- First link of a hand-posed android arm. It joins two friction hinges whose axes cross at right angles in the shoulder's centre, which is the datum.
- Hinge 1, across the body, swings 110°. Its friction washer faces the link 23 mm inboard of the datum. A fixed 5 mm stop pin stands 12 mm from its axis, in mid-swing on the side away from hinge 2's washer.
- Hinge 2, fore and aft, swings 90°. With the arm hanging, the next link's washer lies 23 mm behind the datum on the right arm and 23 mm in front of it on the left. This part must hold that hinge's 5 mm stop pin, also 12 mm from the axis, on the inboard side and 45° above the horizontal.
- Each hinge has an M8 bolt, pressed to 2,020 N. Hinge 1's bolt head (13 mm) and hinge 2's lock nut (13 mm across flats, 9.2 mm high) both lie inside the angle.
- A guest may pull the hand with 50 N, 0.45 m out, in any direction.
- Left and right arms: 100 a year.

Two flat faces at right angles make an L, laser-cut from 3 mm sheet and bent once. With the arm straight out sideways and the hand pulled backward, neither hinge can yield, so the bend takes the full pull: about 50 × 0.47 = 23.5 N m. On a 36 mm wide strip of 54 mm³ that is 435 MPa. Right beside the bend, the stop pin's seat leaves only 31 mm, or 46.5 mm³, and 50 × 0.46 = 23 N m makes about 495 MPa there. S355 would stay bent, so I use 450 HB wear steel, which yields only above 1,000 MPa and whose hard face also suits a rubbing hinge. Such steel needs a generous bend, here 9 mm inside, three times the thickness.

The inner faces lie 20 mm from the datum. That leaves more than 4 mm between bolt head and nut.

Leg 1 has a 5.4 mm arc slot for the stop pin, on its free end, away from the loaded bend. Leg 2 has a press seat for the other pin. Its edge touches the start of the bend, which would pull it out of round, so the hole is cut undersize and reamed after bending. Both ends are rounded to 18 mm about 8.2 mm bolt holes. Turned half round about the vertical, the same piece fits the other arm.

The model, in OpenSCAD:

```openscad
// Inner shoulder link.

$fn = 96;

SHOULDER_RAISE = [-20, 90];
SHOULDER_SPREAD = [0, 90];

WASHER_T = 1;
LINK_T = 3;
LINK_BEND = 9;
LINK_GAP = 20;
PIN_GRIP = 0.03;

// Shoulder hinge
HINGE_R = 18;
BOLT = 8;
PIN = 5;
PIN_R = 12;

LINK_REACH = LINK_GAP + LINK_T + WASHER_T / 2;

function polar(r, a, about = [0, 0]) = about + r * [cos(a), sin(a)];

function swing(range) = range[1] - range[0];

// Points from a0 up to, but not including, a1.
function arc(r, a0, a1, about = [0, 0]) =
    let (n = ceil(abs(a1 - a0) * $fn / 360))
    [for (i = [0 : n - 1]) polar(r, a0 + (a1 - a0) * i / n, about)];

module arc_slot(r, a0, a1, width) {
    w = width / 2;
    polygon(concat(
        arc(r + w, a0, a1),
        arc(w, a1, a1 + 180, polar(r, a1)),
        arc(r - w, a1, a0),
        arc(w, a0 + 180, a0 + 360, polar(r, a0))
    ));
}

module folded_strip() {
    outside = LINK_GAP + LINK_T;
    centre = [LINK_GAP - LINK_BEND, LINK_BEND - LINK_GAP];

    translate([0, 0, -HINGE_R])
        linear_extrude(2 * HINGE_R)
            polygon(concat(
                [[-HINGE_R, -outside]],
                arc(LINK_BEND + LINK_T, -90, 0, centre),
                [[outside, centre[1]], [outside, HINGE_R], [LINK_GAP, HINGE_R]],
                arc(LINK_BEND, 0, -90, centre),
                [[centre[0], -LINK_GAP], [-HINGE_R, -LINK_GAP]]
            ));
}

// Rounds a leg about its bolt, with the stop slot or else the seat of the stop pin.
module hinge_end_cut(travel = 0, pin_turn = 0) {
    translate([0, 0, -4])
        linear_extrude(8) {
            difference() {
                translate([0, -HINGE_R - 1])
                    square([HINGE_R + 1, 2 * HINGE_R + 2]);
                circle(HINGE_R);
            }
            circle(d = BOLT + 0.2);
            if (travel > 0)
                arc_slot(PIN_R, 0.7 - travel / 2, travel / 2 - 0.7, PIN + 0.4);
            else
                translate(polar(PIN_R, pin_turn))
                    circle(d = PIN - PIN_GRIP);
        }
}

difference() {
    folded_strip();

    // Shoulder raise
    translate([0, -LINK_REACH, 0])
        rotate([90, 0, 180])
            hinge_end_cut(travel = swing(SHOULDER_RAISE));

    // Shoulder spread
    translate([LINK_REACH, 0, 0])
        rotate([90, 0, 90])
            hinge_end_cut(pin_turn = 90 + swing(SHOULDER_SPREAD) / 2);
}
```
